This shaft carries one blade of a rotary mower at 3,600 rpm and is driven by a belt pulley. Heights are from the blade's upper face.

- Blade: 5 mm thick, with a 25.2 mm centre hole and two 6.4 mm holes at 40 mm pitch for 6 mm drive pins, 12 mm long. An M12 × 30 screw and an 8 mm thick washer hold it from below.
- Two 6204 bearings (20 mm bore, inner ring 28.6 mm across) and a spacer fill 10 to 55 mm. A 2 mm shim follows.
- Pulley hub: 57 to 75 mm, bore 20 mm, for a 6 × 6 × 14 mm key.
- Above it come an M16 washer, 3 mm thick, and an 8 mm nut.
- The fixed bearing housing starts at 10 mm.
- Torque: 20 N m running, 52 N m if one blade takes the whole engine.
- Wet grass and stones; 600 a year.

The bearings and the pulley are stacked on this shaft and clamped by one nut, so it is turned from C45 with all seats on one axis.

A 56 mm flange backs the blade and holds the two drive pins. It is 8.5 mm thick and stops 1.5 mm below the fixed housing. The 24.9 mm pilot is 4.5 mm long, shorter than the blade is thick, so the washer clamps the blade and not the pilot.

A 27 mm shoulder meets the inner ring without touching the seal. The 20 mm seat ends at 74.5 mm, half a millimetre inside the hub, so the nut pulls the whole stack tight.

The M12 thread runs up inside the lower bearing seat and leaves a 4 mm wall. There 52 N m gives 52,000 / 1,367 = 38 MPa. The key works harder: 5,200 N on 8 × 2.5 mm is 260 MPa.

The model, in CadQuery:

```python
"""Spindle."""

import math
import cadquery as cq

BALL_D = 20
CUT_Z = 237
BLADE_T = 5
BLADE_TOP = CUT_Z + BLADE_T
BLADE_PILOT = 25
BLADE_TAP = 25
SHEAR_PITCH = 40
SHEAR_D = 6
SPINDLE_Z = 252
SPINDLE_L = 45
SHIM_T = 2
PULLEY_HUB_L = 18
PULLEY_SEAT_Z = SPINDLE_Z + SPINDLE_L + SHIM_T


def chamfered(profile):
    """Corners (r, z), with each (r, z, chamfer) broken."""
    out = []
    for k, p in enumerate(profile):
        for q in (profile[k - 1], profile[(k + 1) % len(profile)]) if len(p) > 2 else (None,):
            f = p[2] / math.dist(p[:2], q[:2]) if q else 0
            out.append((p[0] + (q[0] - p[0]) * f, p[1] + (q[1] - p[1]) * f) if q else p)
    return out


SPINDLE_KEY_Z, SPINDLE_NECK = PULLEY_SEAT_Z + PULLEY_HUB_L / 2 - BLADE_TOP, PULLEY_SEAT_Z + PULLEY_HUB_L - 0.5 - BLADE_TOP
PILOT_END, SEAT_R, SEAT_H = 0.5 - BLADE_T, 28, 8.5  # the flange that the blade lies on
SPINDLE_PROFILE = [
    (0, PILOT_END + BLADE_TAP + 9), (5.1, PILOT_END + BLADE_TAP + 6), (5.1, PILOT_END + BLADE_TAP), (6, PILOT_END + BLADE_TAP), (6, PILOT_END),
    (BLADE_PILOT / 2 - 0.05, PILOT_END, 0.6), (BLADE_PILOT / 2 - 0.05, 0), (SEAT_R, 0, 0.5), (SEAT_R, SEAT_H, 0.5), (13.5, SEAT_H), (13.5, SPINDLE_Z - BLADE_TOP), (BALL_D / 2, SPINDLE_Z - BLADE_TOP),
    (BALL_D / 2, SPINDLE_NECK, 0.6), (8, SPINDLE_NECK), (8, SPINDLE_NECK + 14, 1), (0, SPINDLE_NECK + 14)]

SPINDLE_KEY = (BALL_D / 2 - 3.5, SPINDLE_KEY_Z, 14)  # floor, middle, length; DIN 6885, 6 x 6

key_floor, key_z, key_length = SPINDLE_KEY
keyway = cq.Workplane("YZ", origin=(key_floor, 0, key_z)).slot2D(key_length, 6, 90).extrude(6)
shear_holes = cq.Workplane("XY").rarray(SHEAR_PITCH, 1, 2, 1).circle(SHEAR_D / 2).extrude(SEAT_H)

spindle = (
    cq.Workplane("XZ")
    .polyline(chamfered(SPINDLE_PROFILE))
    .close()
    .revolve(360, (0, 0), (0, 1))
    .cut(keyway)
    .cut(shear_holes)
)

result = spindle
```
